This plate is the lower skin of a quadcopter's welded ring frame; a matching plate lies 64 mm above. From the centre, x forward, the outer walls stand at x ±358 and y ±177, their corners cut square to the arms; the inner walls enclose x −320 to 232, y ±138, narrowing to ±97 behind x −262. Arm stubs of 64 mm diameter lie on it at 54.5° to x, through (±317, ±144), each lifted by 560 N 768 mm further out. Bulkhead tabs, 3 × 12, enter at x 228.5 and −246.5, y ±164.5. Each leg has M6 screws at (235, 147), (173, 147), (173, 168) and (186, 168), two pulling 2.3 kN, and its backing block M3 screws at (218, 157.5) and (194, 157.5), all mirrored. M8 rivet nuts at (±130, ±157) carry 50 kg. A 98 × 184 tray passes at (295, 0), behind a lid with M4 screws at (295 ± 56, 0 and ±72) and (295, ±106). Yawing twists the frame; rain gets in. 100 a year.

The plate must take the arms' bending and the frame's twist, yet is mostly openings. I laser-cut it from 3 mm 5052, which welds well, and drill the holes for the lid's, legs' and blocks' screws in a jig.

An ear that narrows from 108 to 76 mm reaches 52 mm out under each stub, so the weld runs along the barrel. At its outer pair of 4 mm jig holes, where it is 82 mm wide, the arm gives 560 × 726 / 67 = 6.1 kN, over (82 − 8) × 3 mm: 27 MPa.

Twist has to pass round the central opening, so its rear corners have 30 mm radii. The tray's opening is 100 × 200 mm, 1 mm clear each side of the tray's width, and leaves 13 mm strips before and behind it for the lid's nuts. The backing blocks' screws are countersunk from below, so the legs' shoes lie flat. Nine 5 mm drains let rain out of the frame. Two of them lie at (−150, ±157), 20 mm behind the rear rivet nuts: at (−133, ±157) they would fall inside the nuts' 11 mm holes, and the nuts would plug them.

The model, in CadQuery:

```python
"""Bottom plate."""

import math
import cadquery as cq

MOTOR_X, MOTOR_Y, ARM_Z, ARM_ANGLE = 763, 769, 670, 54.5
CORNERS = {"front left": (1, 1), "rear left": (-1, 1), "rear right": (-1, -1), "front right": (1, -1)}
PLATE = 3
WALL_H = 64
BEND_R = 2
FRAME_X, FRAME_Y = 358, 177
FRAME_LOW = ARM_Z - WALL_H / 2 - PLATE
CORNER_BACK, EAR_BACK, EAR_W = 768, 716, 76
EAR_HOLES, EAR_HOLE_D = [(back, k * 16) for back in (726, 748) for k in (1, -1)], 4  # the welding jig pins each ear by them
WELL_R = 30  # the twist of the rails passes round the opening's rear corners, which are eased for it
WELL = [(232, 138, BEND_R), (-262, 138, WELL_R), (-320, 97, WELL_R)]  # left half of the opening, and its corners' radii
WELL_Y = WELL[0][1]
BAY_X = 295
BAY_L = 100
BAY_W = 200
DRAIN_D = 5
FRAME_DRAINS = [(-339, 0)] + [(x, j * y) for x, y in ((-256, 157), (-150, 157), (0, 157), (275, 140)) for j in (1, -1)]  # clear of the payload nuts
HATCH_SCREWS = [(i * (BAY_L / 2 + 6), y) for i in (1, -1) for y in (-72, 0, 72)] + [(0, j * (BAY_W / 2 + 6)) for j in (1, -1)]
PAYLOAD_NUTS = [(i * 130, j * 157) for i in (1, -1) for j in (1, -1)]  # M8
BULKHEAD_X, TABS, TAB_PLAY = (228.5, -246.5), {"top": (0, 20, PLATE), "bottom": (7, 12, 1.5)}, 0.2  # a tab's place across the rail, its width and its height
LEG_D = 25
SKID_HALF = 463
LEG_RAKE = 22.5
LEG_SPLAY = 10
RAIL_Y = (FRAME_Y + WELL_Y) / 2
SHOE_Y = RAIL_Y
LEG_SUNK = 7
SHOE_SCREWS = [(31, -10.5), (-31, -10.5), (-31, 10.5), (-18, 10.5)]
BACKING_SCREWS = [(14, 0), (-10, 0)]
LEG_RISE = (FRAME_LOW - LEG_SUNK - LEG_D / 2) / math.cos(math.radians(LEG_SPLAY))
LEG_TOP_X = SKID_HALF - LEG_RISE * math.tan(math.radians(LEG_RAKE))
CLEAR = {3: 3.4, 4: 4.5, 5: 5.5, 6: 6.6, 8: 8.4}
CSK_HEAD = 2.24  # ISO 10642, times the thread
CLINCH = {4: (5.4, 7.9, 2), 5: (6.4, 8.7, 2), 6: (8.7, 11, 4)}  # shank, body, height
RIVET_NUT_HOLE = 11


def sin(angle):
    return math.sin(math.radians(angle))


def cos(angle):
    return math.cos(math.radians(angle))


def on_arm(back, side=0, i=1, j=1):
    """The plan position of a point so far back from the motor, and so far toward the side rail."""
    return i * (MOTOR_X - back * cos(ARM_ANGLE) - side * sin(ARM_ANGLE)), j * (MOTOR_Y - back * sin(ARM_ANGLE) + side * cos(ARM_ANGLE))


def corner_at_y(back, y):
    return MOTOR_X - (back - (MOTOR_Y - y) * sin(ARM_ANGLE)) / cos(ARM_ANGLE), y


def corner_at_x(back, x):
    return x, MOTOR_Y - (back - (MOTOR_X - x) * cos(ARM_ANGLE)) / sin(ARM_ANGLE)


def outline(*corners):
    """A plate through corners (x, y, radius)."""
    body = cq.Workplane("XY").polyline([c[:2] for c in corners]).close().extrude(PLATE)
    for x, y, radius in corners:
        body = body.edges("|Z").edges(cq.selectors.NearestToPointSelector((x, y, PLATE / 2))).fillet(radius)
    return body


def moved(points, x, y):
    return [(a + x, b + y) for a, b in points]


SHOE_BOLTS, BACKING_BOLTS = [[(i * (LEG_TOP_X + x), j * (SHOE_Y + y)) for i, j in CORNERS.values() for x, y in screws] for screws in (SHOE_SCREWS, BACKING_SCREWS)]


def frame_plan():
    """The ring that both plates share, with an ear over each arm root."""
    quarter = [(*corner_at_x(CORNER_BACK, FRAME_X), 4), (*on_arm(EAR_BACK, -EAR_W / 2), 3), (*on_arm(EAR_BACK, EAR_W / 2), 3), (*corner_at_y(CORNER_BACK, FRAME_Y), 4)]
    left = quarter + [(-x, y, r) for x, y, r in quarter[::-1]]
    ring = outline(*left, *[(x, -y, r) for x, y, r in left[::-1]])
    well = outline(*WELL, *[(x, -y, r) for x, y, r in WELL[::-1]])
    return ring.cut(well)


def make_bottom_plate():
    across, width, _ = TABS["bottom"]
    tab_slots = [(x, j * (RAIL_Y + across)) for x in BULKHEAD_X for j in (1, -1)]
    bay = (
        cq.Workplane("XY")
        .box(BAY_L, BAY_W, PLATE, centered=(True, True, False))
        .edges("|Z")
        .fillet(6)
        .translate((BAY_X, 0, 0))
    )
    return (
        frame_plan()
        .cut(bay)
        .faces(">Z")
        .workplane(origin=(0, 0, PLATE))
        .pushPoints([on_arm(*place, i, j) for place in EAR_HOLES for i, j in CORNERS.values()])
        .hole(EAR_HOLE_D)
        .pushPoints(tab_slots)
        .rect(PLATE + TAB_PLAY, width + TAB_PLAY)
        .cutBlind(-PLATE)
        .pushPoints(PAYLOAD_NUTS)
        .hole(RIVET_NUT_HOLE)
        .pushPoints(FRAME_DRAINS)
        .hole(DRAIN_D)
        .pushPoints(moved(HATCH_SCREWS, BAY_X, 0))
        .hole(CLINCH[4][0])
        .pushPoints(SHOE_BOLTS)
        .hole(CLEAR[6])
        .faces("<Z")
        .workplane(origin=(0, 0, 0))
        .pushPoints([(x, -y) for x, y in BACKING_BOLTS])  # y is reversed, seen from below
        .cskHole(CLEAR[3], CSK_HEAD * 3, 90)
    )


result = make_bottom_plate()
```
